This is the rear half of the round housing on a serving robot's base. It hides the electronics, takes knocks from chairs, and must come off for service without visible screws at the back. With the origin on the floor under the robot's centre and y rearward, it stands on a skirt 469 mm across at z 84, and ends under a light ring of 244 mm radius at z 232. It meets the front half at y 0. A steel deck with its top at z 229 carries four shoulder screws at (±70, 215) and (±172, 156); their shoulders are 5.5 mm thick and leave 2.5 mm under the heads. On each side a lamp cup of 60 mm radius enters at z 148, and its cover is fixed by an M3 screw at y 50, z 97. A charge socket with a 12 mm body sits at z 122, its flange at y 235.5, with M3 threads 12 mm to each side. Yearly need: 2,000.

The double curve, the lugs and the socket's seat come out of one ABS moulding, 3 mm thick, drawn rearward.

Four forked lugs do the holding. Their 5.9 mm slots slide round the 5.5 mm shoulders as the half is pushed on. The lugs are 2.15 mm thick at the tip and thicken by 0.6 degrees a side, so that their upper faces come up against the heads and press the half onto the skirt. The half's foot is drawn 0.1 mm above the skirt, and the lugs must let it come down. With their middle at z 230.35 they would lie only 0.03 mm above the deck's edge near their roots, land there and leave the foot 0.07 mm up. So they sit 0.15 mm higher, at z 230.5: the foot comes down on the skirt, and the lugs clear the deck and bear against the heads by 0.08 mm. None of this shows from outside, and with the side covers' screws out the half pulls straight off.

The side openings have a 62 mm radius round the 60 mm cups. The charge socket gets a flat seat inside the curved wall, and its two screw heads are sunk in from outside. In seats only 0.8 mm deep, M3 pan heads, 2.4 mm high, would stand 1.6 mm proud. So the seats go down to y 237.9, which brings the heads flush and leaves 2.4 mm of plastic under them.

The two 4 mm holes for the side covers' threaded inserts stand square to the skin, not along the pull, so they are drilled after moulding.

The model, in CadQuery:

```python
"""Drum rear."""

import math
import cadquery as cq

WALL = 3
SEAM = 0.5
BOND = 0.1  # gap between the half's foot and the skirt
THIN_ROOT_R = 1
FAR = 400  # reaches beyond the body
SKIRT_Z, DRUM_Z = 84, 232
DRUM = ((70, 232, 140), (125, 241, 192), (180, 247, 230), (DRUM_Z, 250, 250))  # z, half width, corner radius
DRUM_EDGE_R = 7
SIDE_Z = 148
SIDE_RING_R = 58


def pair(x, y):
    return [(-x, y), (x, y)]


HANDS = (-1, 1)
UP = (0, 0, 1)
BACK = (0, 1, 0)
CLEAR = {2: 2.4, 3: 3.4, 4: 4.5, 5: 5.5, 6: 6.6, 8: 9}
SMALL_INSERT_D = 4.5
INSERT_GRIP = 0.5
SMALL_INSERT_HOLE_D = SMALL_INSERT_D - INSERT_GRIP
DECK_T = 4
DECK_TOP = DRUM_Z - WALL
DECK_Z = DECK_TOP - DECK_T
CHARGE_Z, CHARGE_Y, CHARGE_SCREW = 122, 235.5, 12
DRUM_SCREWS, LUG_T, LUG_Z = pair(70, -215) + pair(172, -156), 2.3, DECK_TOP + 1.5
LUG_SHOULDER = (5.5, 2.5)  # DIN 923 M4
BEZEL_SCREW_Y = 50
BEZEL_SCREW_Z = 97


def rod(at, along, d, length, draft=0):
    """A round boss or hole that starts at a point, and grows by its draft."""
    at, along = cq.Vector(at), cq.Vector(along)
    if draft:
        return cq.Workplane(obj=cq.Solid.makeCone(d / 2, d / 2 + length * math.tan(math.radians(draft)), length, at, along))
    return cq.Workplane(obj=cq.Solid.makeCylinder(d / 2, length, at, along))


def pad(plane, size, depth, draft=0):
    """A rounded rectangle (width, height, corner) drawn out from a workplane."""
    return plane.sketch().rect(size[0], size[1]).vertices().fillet(size[2]).finalize().extrude(depth, taper=draft)


def oval(half, corner, z):
    """A smooth outline through 24 even steps, clockwise from +y, along a flat arc on each side and a tight one at each corner."""
    sin, cos = math.sin(math.pi / 8), math.cos(math.pi / 8)
    flat = (half - corner * (cos - sin)) / (1 - cos + sin)
    nook = (flat - corner) * sin  # x and y of the corner arc's centre
    bend = flat * math.pi / 8  # from the middle of a side to its corner arc
    points = []
    for k in range(24):
        quarter, step = divmod(k + 3, 6)
        way = (step - 3) * (flat + corner) * math.pi / 24
        if abs(way) <= bend:
            x, y = flat * math.sin(way / flat), half - flat + flat * math.cos(way / flat)
        else:
            angle = math.pi / 8 + (abs(way) - bend) / corner
            x, y = math.copysign(nook + corner * math.sin(angle), way), nook + corner * math.cos(angle)
        for _ in range(quarter):
            x, y = y, -x
        points.append(cq.Vector(x, y, z))
    return cq.Wire.assembleEdges([cq.Edge.makeSpline(points, periodic=True, parameters=list(range(25)))])


def drum(inset=0):
    outlines = [oval(half - inset, corner - inset, min(z, DRUM_Z - inset)) for z, half, corner in DRUM]
    body = cq.Workplane(obj=cq.Solid.makeLoft(outlines))
    return body.faces(">Z").edges().fillet(DRUM_EDGE_R - inset)


def drum_mouth(grow=0):
    return rod((0, 0, DECK_Z), UP, 2 * (DRUM[-1][1] - DRUM_EDGE_R + grow), 40)


def side_opening():
    return (
        cq.Workplane("YZ", origin=(-FAR, 0, SIDE_Z))
        .circle(SIDE_RING_R + 3 + THIN_ROOT_R)
        .extrude(2 * FAR)
        .moveTo(0, -50)
        .rect(70, 100)
        .extrude(2 * FAR)
    )


def drum_half(outside):
    """What the drum's halves share, lying at the front."""
    front = cq.Workplane(origin=(-FAR, -FAR, SKIRT_Z + BOND)).box(
        2 * FAR, FAR - SEAM / 2, FAR - SKIRT_Z - BOND, centered=False
    )
    half = outside.intersect(front).cut(drum(WALL)).cut(drum_mouth())
    for x, y in DRUM_SCREWS:  # forked lugs that wedge under the heads of the deck's shoulder screws
        tip = cq.Workplane("XZ", origin=(x, y + 6, LUG_Z))
        lug = pad(tip, (13, LUG_T - 0.15, 0.5), 26 + abs(x) / 10, draft=-0.6).intersect(drum_mouth(1))
        fork = pad(cq.Workplane("XZ", origin=(x, y + 6, LUG_Z)), (LUG_SHOULDER[0] + 0.4, 10, 1), 9, draft=1)
        half = half.union(lug).cut(fork)
    return half.cut(side_opening())


def bezel_seats(outside):
    """Where the side bezels' screws enter the drum's rear, and the way out there."""
    line = cq.Edge.makeLine(cq.Vector(0, BEZEL_SCREW_Y, BEZEL_SCREW_Z), cq.Vector(FAR, BEZEL_SCREW_Y, BEZEL_SCREW_Z))
    end = max(line.intersect(outside.val()).Vertices(), key=lambda v: v.Center().x)
    point = end.Center()
    out = outside.faces("%BSPLINE").faces("<Z").val().normalAt(point)
    return [(cq.Vector(i * point.x, point.y, point.z), cq.Vector(i * out.x, out.y, out.z)) for i in HANDS]


drilled = True

outside = drum()
half = drum_half(outside).rotate((0, 0, 0), (0, 0, 1), 180)

# seat of the charge socket
half = half.union(pad(cq.Workplane("ZX", origin=(0, CHARGE_Y, CHARGE_Z)), (18, 36, 8), 3.5, draft=-2))
half = half.cut(rod((0, CHARGE_Y - 1, CHARGE_Z), BACK, 12.4, 9, 1))
for x, z in pair(CHARGE_SCREW, CHARGE_Z):
    half = half.cut(rod((x, CHARGE_Y + 2.4, z), BACK, 6.4, 4, 2))
    half = half.cut(rod((x, CHARGE_Y - 1, z), BACK, CLEAR[3], 6))

if drilled:
    for seat, out in bezel_seats(outside):
        half = half.cut(rod(seat + out, out * -1, SMALL_INSERT_HOLE_D, WALL + 2))

result = half
```
